- Sits on a drone motor's shaft between two ball bearings and sets how they share the load.
- Shaft: 11.99 mm. Bearings: 6901, 12 × 24 × 6 mm, inner rings 15.8 mm outside.
- The outer rings are pressed into a housing from both ends, toward two shoulders 24.85 mm apart, each placed to ±0.04 mm. The housing's bore between them is 21 mm.
- An M5 end screw clamps the inner rings and this piece with about 4 kN. None of that may pass through the balls.
- The lower outer ring must seat on its shoulder and take the rotor's thrust; the upper must never touch its own.
- Up to 3,600 rpm.
- 1,800 a year.

Length is what matters. If the piece were shorter than the shoulders' spacing, the end screw would draw both outer rings onto the housing and load the balls. I make it 25 mm, held to ±0.03. The upper ring then stands off by 25 − 24.85 = 0.15 mm, and with every tolerance against it (0.03 + 0.08) there is still 0.04 mm.

It is a plain ring, drilled, turned and parted off from 6061-T6 bar. The 12.1 mm bore slips over the shaft. The outside is 15.5 mm, just under the inner rings' 15.8 mm, so the piece touches nothing that stands still. Its section is 74 mm², and 4,000 / 74 = 54 MPa, well below yield. That shortens it by 54 / 69,000 × 25 = 0.02 mm, so at worst 0.02 mm remains.

The part in FreeCAD (millimetres):

```python
"""Distance tube."""

import FreeCAD as App
import Part
from FreeCAD import Vector

TOWER_H = 43.5
SHAFT_D = 12
BEARING_W = 6
INNER_RING_D = 15.8
BEARING_ZS = (6.5, TOWER_H - BEARING_W)


def make_ring(bore, d, thickness):
    ring = Part.makeCylinder(d / 2, thickness)
    hole = Part.makeCylinder(bore / 2, thickness + 2, Vector(0, 0, -1))
    return ring.cut(hole)


DISTANCE_TUBE = (SHAFT_D + 0.1, INNER_RING_D - 0.3, BEARING_ZS[1] - BEARING_ZS[0] - BEARING_W)  # spans the tower's shoulders and the end float

result = make_ring(*DISTANCE_TUBE)
Part.show(result)
```
